- Job: carry one coil of a twelve-tooth servo motor and lead the rotor's flux through it, 0.44 mWb at up to 500 Hz.
- Rotor: 59.4 mm in diameter, 42 mm long; keep 0.4 mm or more of running gap.
- Yoke: a flat 40 mm from the axis with a groove 6.44 mm wide at its mouth, 8.04 mm at its bottom and 2.02 mm deep. The tooth enters endways.
- Coil: wound before the tooth goes in. It needs about 43 mm² of section on each side, short of the midline to the next tooth at 15°, plus 0.25 mm of paper.
- An insulating cap on each end has a 1.1 mm peg, 3 mm long, 40.8 mm from the axis.
- Sideways pull at the rotor: up to 60 N.
- 240,000 a year.

The shank's width is a trade between iron and copper. At 6.4 mm, the flux makes 0.44 mWb / (6.4 x 42 mm) = 1.65 T, near the knee of the steel. A wider shank would take room from the coil.

The tooth is stamped from 0.35 mm M270-35A and interlocked in the die. All features lie in one section, so one die makes the whole stack.

The shoe is 12.4 mm wide and gathers flux from most of the 30° pitch, leaving 3.3 mm between neighbours. Its face is cut to a 60.4 mm bore, which gives a gap of 0.5 mm.

The root is a dovetail, 8 mm wide at the back, with 0.02 mm of play in its groove. At 60 N the neck sees only 2 MPa in bending (60 N x 9.8 mm over 287 mm³). A 1.2 mm hole in the root takes the caps' pegs, where it costs the shank no iron.

CAD program (FreeCAD, mm):

```python
"""Stator tooth. Shoe, shank and dovetail, with a hole for the insulators' pegs."""

import FreeCAD as App
import Part
from FreeCAD import Vector

STATOR_BORE = 60.4
STACK = 42
TOOTH_W, SHOE_W, SHOE_X, YOKE_X = 6.4, 12.4, 31.4, 40  # at no load, 1.65 T in the teeth and 1.5 T in the yoke
DOVETAIL_W = 8
DOVETAIL_H = 2
PEG_X = 40.8
PEG_D = 1.2


def dovetail(play=0):
    """The root of a tooth, or with play its groove in the yoke."""
    neck, heel, back = TOOTH_W / 2 + play, DOVETAIL_W / 2 + play, YOKE_X + DOVETAIL_H + play
    points = [Vector(YOKE_X, -neck), Vector(back, -heel), Vector(back, heel), Vector(YOKE_X, neck)]
    root = Part.Face(Part.makePolygon(points + points[:1])).extrude(Vector(0, 0, STACK))
    corners = [e for e in root.Edges
               if e.BoundBox.ZLength > STACK / 2 and e.CenterOfMass.x > back - 0.01]
    return root.makeFillet(0.3, corners)


shank = Part.makeBox(YOKE_X - SHOE_X, TOOTH_W, STACK, Vector(SHOE_X, -TOOTH_W / 2, 0))
shoe = Part.makeBox(2.5, SHOE_W, STACK, Vector(SHOE_X - 2.5, -SHOE_W / 2, 0))
bore = Part.makeCylinder(STATOR_BORE / 2, STACK)
bore.rotate(Vector(0, 0, 0), Vector(0, 0, 1), 180)  # keeps the seam out of the shoe
peg = Part.makeCylinder(PEG_D / 2, STACK, Vector(PEG_X, 0, 0))

tooth = shank.multiFuse([shoe, dovetail()]).cut(bore).cut(peg).removeSplitter()

result = tooth
Part.show(result)
```
